Fitters beside an engine carrier need a push-button station at hand height on each flank. Design the hollow housing for it, which is joined for good to the side guard of the mast. One shape for left and right, please: 120 a year.

From the vehicle's centreline, the guard's face is 420 mm out; nothing may stand further out than 475 mm. The roof's underside is 1,248 mm above the floor, and the housing should close against it.

The station faces rearward, its middle 1,060 mm up and 443 mm out. Its case is 220 × 28 mm and 26 mm deep, its front plate 262 × 40 mm, with M4 screws 244 mm apart. Its leads need about 25 mm behind it, then pass into the guard through a 20 mm hole 1,200 mm up. Expect someone to lean on it with 200 N.

A five-sided pan of 2 mm DC01 does it, cut by laser and bent on the brake, with its open side on the guard. The guard closes it into a stiff box that takes a leaning fitter. It stands out 50 mm, to 470 mm from the centreline.

One shape serves both sides if it is symmetric about the station's middle, because the left one is then simply turned upside down. The top must reach the roof at 1,248 mm, 188 mm above the middle, so the bottom goes equally far down. The pan is 376 mm long and also covers the lead hole.

Fore and aft it measures 54 mm: the case reaches 26 mm in from the rear face, and with the 2 mm front wall that leaves 26 mm for the leads.

One long side has a 221 × 29 mm window for the case. Two 5.4 mm holes beside it, 244 mm apart, take M4 clinch nuts, since 2 mm sheet is too thin for a good thread.

The model, in CadQuery:

```python
"""Guard wing. A pan about its middle, with the station's window toward +x; the left one stands upside down."""

import cadquery as cq

ROOF_Z = 1250
SHEET = 2
GUARD_X = 420
WING_X, WING_Y, WING_LOW = 470, (494, 548), 872
WING_Z = (WING_LOW + ROOF_Z - SHEET) / 2
STATION_X, STATION, STATION_SCREWS = 443, (28, 220, 26), [(0, -122), (0, 122)]  # let into the back of each wing, beside the mast and clear of the engine

CLINCH_HOLE = {4: 5.4, 5: 6.4}

t = SHEET
half, end, leg = (WING_Y[1] - WING_Y[0]) / 2 - 2 * t, WING_Z - WING_LOW, WING_X - GUARD_X - 2 * t
long, station = end - 2 * t, WING_X - 2 * t - STATION_X


def channel(plane, flat, reach):
    """A sheet with both edges bent down at a radius of one thickness, reaching equally to both sides of the plane."""
    return (
        cq.Workplane(plane)
        .moveTo(-flat - 2 * t, -t - leg)
        .lineTo(-flat - 2 * t, -t)
        .tangentArcPoint((-flat, t), relative=False)
        .lineTo(flat, t)
        .tangentArcPoint((flat + 2 * t, -t), relative=False)
        .lineTo(flat + 2 * t, -t - leg)
        .lineTo(flat + t, -t - leg)
        .lineTo(flat + t, -t)
        .tangentArcPoint((flat, 0), relative=False)
        .lineTo(-flat, 0)
        .tangentArcPoint((-flat - t, -t), relative=False)
        .lineTo(-flat - t, -t - leg)
        .close()
        .extrude(reach, both=True)
    )


# the long sides run on to the corners below the bends
sides = (
    cq.Workplane("XY", origin=(0, 0, -2 * t))
    .pushPoints([(-half - 1.5 * t, 0), (half + 1.5 * t, 0)])
    .rect(t, 2 * end)
    .extrude(-(leg - t))
)

back = cq.Workplane("YZ", origin=(half + t, 0, -t - station))
window = back.rect(STATION[1] + 1, STATION[0] + 1).extrude(t).edges("|X").fillet(3)
screws = (
    cq.Workplane("YZ", origin=(half + t, 0, -t - station))
    .pushPoints([(v, 0) for _, v in STATION_SCREWS])
    .circle(CLINCH_HOLE[4] / 2)
    .extrude(t)
)

result = (
    channel("XZ", half, long)
    .union(channel("YZ", long, half))
    .union(sides)
    .cut(window)
    .cut(screws)
)
```
